Users set a laboratory oven's temperature by turning this part on the thermostat's shaft. Distances run forward from the control panel's face.

- A brass bush, 14 mm across and 12 long, is fixed in it, concentric, from 2 to 14 mm. The bush grips the shaft.
- An M4 set screw enters the bush from the side, 8 mm from the panel. A hex key must reach it from outside.
- The setting must be readable against a scale round the shaft. The pointing direction lies 90° anticlockwise from the set screw, seen from the front.
- Scale marks and two screw heads begin 18.5 mm from the axis. Stay inside them.
- A decorative aluminium disc, 32 mm across and 0.5 thick, is glued flush into the front.
- Turning takes about 0.05 N m over 288°.
- Bare fingers, alcohol wiping, a warm panel.
- 500 a year.

Fingers need only 0.05 / 0.017 = 3 N at this size, so grip and legibility shape the knob more than strength does. It is 34 mm across at the front and 34.8 at the skirt, which stays 1.1 mm inside the scale. Its pointer reaches 18 mm from the axis and stays 0.5 mm inside.

Phenolic (bakelite) withstands alcohol and does not soften on a warm panel. It is compression moulded round the brass bush, so the two need no later joint. The mould parts at the skirt's edge, and the outside tapers about 1° towards the front so that it releases.

A solid body would cure slowly. A ring-shaped hollow, 17 mm deep from behind, leaves about 3 mm in the outer wall and 3 mm round the bush. In front of the bush a plug 8.5 mm thick remains; it cures last and sets the time in the mould, which 500 a year can bear. One rib crosses the hollow, and the 4.2 mm hole for screw and key runs through it. A pin screwed into the bush from the side forms this hole and keeps the thread clean; it is unscrewed before the knob leaves the mould.

The index is a groove 0.3 mm deep along the whole side and on over the front to the disc, filled with white epoxy paint, which withstands alcohol. An unfilled groove in the skirt alone would not make the setting readable: from the front it would be only a 0.3 mm notch in a black skirt before a black panel, and at both ends of the scale it would point downward, out of sight for a user who looks from above. The groove therefore lies on a low pointer, which stands 0.6 mm out from the side. From the front it shows a white line 18 - 16.1 = 1.9 mm long and 1.2 mm wide, and from above the part on the front stays in sight. That part stands 23 mm before the scale, and the knob still hides the lowest marks from above, so the exact mark is read from straight in front. Pointer and groove follow the taper, so they release with the rest. The disc is glued in before the groove is filled, as its edge closes the groove's inner end. The front recess is 32.2 mm across and 0.5 deep, and its rim hides the disc's edge.

CAD program (CadQuery, mm):

```python
"""Temperature knob. z = 0 is its rear edge, 2 mm in front of the panel's face, and z runs forward.
Its pointer and index groove lie on x, and its set screw on -y."""

import cadquery as cq

KNOB_D = 34
KNOB_LENGTH = 21
CAP_D = 32
CAP_T = 0.5
DIAL_BUSH = 14
BUSH_LENGTH = 12
SET_SCREW_AT = 6
SET_SCREW_HOLE = 4.2
POINTER = 0.6  # beyond the skirt
INDEX_DEPTH = 0.3
INDEX_WIDTH = 1.2  # on the front


def turned(*corners):
    """Revolves the profile (r, z) about z."""
    return cq.Workplane("XZ").polyline(corners).close().revolve(360, (0, 0), (0, 1))


def knob_seat():
    bush = cq.Workplane("XY").circle(DIAL_BUSH / 2).extrude(BUSH_LENGTH)
    set_screw = cq.Workplane("XZ", origin=(0, 0, SET_SCREW_AT)).circle(SET_SCREW_HOLE / 2).extrude(KNOB_D)
    return bush.union(set_screw)


def knob_coring():
    """The hollow behind the temperature knob, less the rib that the set screw passes through"""
    r, hub, deep = KNOB_D / 2, DIAL_BUSH / 2 + 3, KNOB_LENGTH - 4
    hollow = turned((hub, 0), (r - 2.6, 0), (r - 3, deep), (hub + 0.4, deep)).faces(">Z").edges().fillet(1)
    rib = cq.Workplane("XZ").polyline([(-3.6, 0), (3.6, 0), (4, deep), (-4, deep)]).close().extrude(r)
    return hollow.cut(rib)


def skirt(r):
    """Tapers to r at the front, where its edge is rounded."""
    return turned((0, 0), (r + 0.4, 0), (r, KNOB_LENGTH), (0, KNOB_LENGTH)).faces(">Z").edges().fillet(0.4)


def pointer_section(x):
    return [(x - 2, -3.2), (x + 0.5, -0.7), (x + 0.5, 0.7), (x - 2, 3.2)]


def groove_section(x):
    return [(x, -0.5), (x + 1, -1), (x + 1, 1), (x, 0.5)]


def along_skirt(section, x):
    """Lofts a section that starts at x on the rear edge and follows the taper."""
    return (
        cq.Workplane("XY")
        .polyline(section(x))
        .close()
        .workplane(offset=KNOB_LENGTH)
        .polyline(section(x - 0.4))
        .close()
        .loft()
    )


r, recess, floor = KNOB_D / 2, CAP_D / 2 + 0.1, KNOB_LENGTH - CAP_T
tip = r + 0.4 + POINTER

pointer = skirt(r + POINTER).intersect(along_skirt(pointer_section, tip))

# The index, filled with white epoxy paint: over the front from the disc's recess, then down the pointer
front_groove = cq.Workplane("XY", origin=(r, 0, KNOB_LENGTH - INDEX_DEPTH)).rect(4, INDEX_WIDTH).extrude(INDEX_DEPTH)
groove = along_skirt(groove_section, tip - INDEX_DEPTH)

knob = (
    skirt(r)
    .union(pointer)
    .cut(cq.Workplane("XY", origin=(0, 0, floor)).circle(recess).extrude(CAP_T))
    .cut(knob_coring())
    .cut(front_groove)
    .cut(groove)
    .cut(knob_seat())
)

result = knob
```
